This piston drives the locking cam of a robot tool coupling, on air of 4.5 to 8 bar and with a spring to keep it locked. Heights count from the gland face it rests on. Its cylinder is 120 in bore, and the cover stops it after 21 of travel with the cover's face at 40.5. The rod passes a gland of 75 bore, 12 long, and ends in a cam with a 75.2 socket whose floor lies at −42.9, with six M5 screws on circle 60. The spring, 44 outside, seats in the cover at 44 and needs 81.5 of length when the piston is down. Magnetic sensors outside the cylinder look for it at 9.1 and 26.1, with the piston 4.5 and 21 up. The air's locking force reaches 9 kN; 300 pieces a year.

The sensors need a magnet whose field is not short-circuited, so piston and rod are one piece of aluminium 7075-T6, turned and hard anodised all over.

The spring is longer than the cylinder, so it sits inside the rod: a 46 pocket, 57 deep, leaves a 5.4 floor. The remaining wall of 14 mm has room for the six M5 threads, and at 9 kN it sees only about 3 MPa.

The rim is 119.4 and never touches the bore. A bought guide strip in a 5.6 groove does that, with the magnet strip in a deeper groove beneath it, centred at 5.3 so that it meets both sensors. The O-ring groove, 113.8 at its floor, squeezes a 3.5 cord by 11%, which slides easily.

Pads 84 across stand proud on both faces, so air can spread under the rim at either end of the stroke.

CAD program (build123d, mm):

```python
"""Piston."""

from math import cos, radians, sin
from build123d import *

G18, G14 = 9.73, 13.16  # ISO 228 G1/8 and G1/4
THREAD = {4: (0.7, 3.3), 5: (0.8, 4.2), 6: (1, 5), 8: (1.25, 6.8), 10: (1.5, 8.5), G18: (0.907, 8.8), G14: (1.337, 11.8)}
RUN_OUT = 3  # pitches drilled beyond a thread
PLAY = 0.1
EDGE = 0.5
CAGE_TOP = 14
CAM_DROP = 44
CAM_CIRCLE = 60
CAM_ANGLES = range(0, 360, 60)
CAM_M = 5
CAM_FLOOR = 15
CAM_TAP = 12
BORE = 120
BORE_LEAD = 1.5
ROD = 75
PISTON_H = 19.5
PAD_D = 84
PAD_H = 0.5
CROWN_H = 17
PISTON_SEAL_Z = 12.5
RIM_D, BAND_Z, BAND_GROOVE, MAGNET_GROOVE = 119.4, 5.3, (117, 5.6), (109, 3)  # only the guide band touches the bore; the magnet lies under it
SPRING_SEAT = 46
PISTON_POCKET = 57
FLOOR_Z = CAGE_TOP - PLAY  # height of the gland's face above the face where the coupling parts
ROD_L = FLOOR_Z + CAM_DROP - CAM_FLOOR
PISTON_GROOVE = (113.8, 4.8)
WAYS = {"+X": (1, 0, 0), "-X": (-1, 0, 0), "+Y": (0, 1, 0), "-Y": (0, -1, 0), "+Z": (0, 0, 1), "-Z": (0, 0, -1)}
UP, DOWN = (Align.CENTER, Align.CENTER, Align.MIN), (Align.CENTER, Align.CENTER, Align.MAX)


def circle(d, angles, z=0):
    """Points of a bolt circle."""
    return [(d / 2 * cos(radians(a)), d / 2 * sin(radians(a)), z) for a in angles]


def mouth(at, way):
    """The place of a hole that runs along way; its z points out of the work."""
    return Plane(at, x_dir=(0, 1, 0) if "X" in way else (1, 0, 0), z_dir=-Vector(WAYS[way])).location


def mouths(points, way, turns=(0,)):
    return Locations(*[Rot(0, 0, a) * mouth(p, way) for a in turns for p in points])


def bore(d, depth):
    Cylinder(d / 2, depth, align=DOWN, mode=Mode.SUBTRACT)


def tap(m, depth):
    pitch, core = THREAD[m]
    bore(m, depth)
    bore(core, depth + RUN_OUT * pitch)


def section(*points):
    """Half section of a turned piece: (r, z), or (r, z, radius) at a rounded corner."""
    with BuildSketch(Plane.XZ, mode=Mode.PRIVATE) as half:
        with BuildLine():
            Polyline([p[:2] for p in points], close=True)
        make_face()
        for r, z, radius in (p for p in points if len(p) == 3):
            fillet(half.vertices().sort_by_distance((r, z, 0))[0], radius)
    return half.sketch


def band(d1, d2, z, width):
    """Half section of a ring or groove, with its middle at z."""
    return section((d1 / 2, z - width / 2), (d2 / 2, z - width / 2), (d2 / 2, z + width / 2), (d1 / 2, z + width / 2))


def rims(piece, *places):
    """The circular edges at (diameter, z)."""
    return [e for e in piece.edges().filter_by(GeomType.CIRCLE) for d, z in places
            if abs(2 * e.radius - d) < 0.01 and abs(e.arc_center.Z - z) < 0.01]


rod = ROD - PLAY
with BuildPart() as piston:
    Cylinder(rod / 2, ROD_L, align=DOWN)
    Cylinder(PAD_D / 2, PISTON_H, align=UP)  # stop pads: air gets in round them at both ends of the stroke
    with Locations((0, 0, PAD_H)):
        Cylinder(RIM_D / 2, CROWN_H - PAD_H, align=UP)
    chamfer(rims(piston, (RIM_D, PAD_H), (RIM_D, CROWN_H)), EDGE)
    chamfer(rims(piston, (rod, -ROD_L)), BORE_LEAD)
    for (floor, width), z in ((PISTON_GROOVE, PISTON_SEAL_Z), (BAND_GROOVE, BAND_Z), (MAGNET_GROOVE, BAND_Z)):
        revolve(band(floor, BORE, z, width), mode=Mode.SUBTRACT)
    with Locations((0, 0, PISTON_H)):
        bore(SPRING_SEAT, PISTON_POCKET)
    with mouths(circle(CAM_CIRCLE, CAM_ANGLES, -ROD_L), "+Z"):
        tap(CAM_M, CAM_TAP)

result = piston.part
```
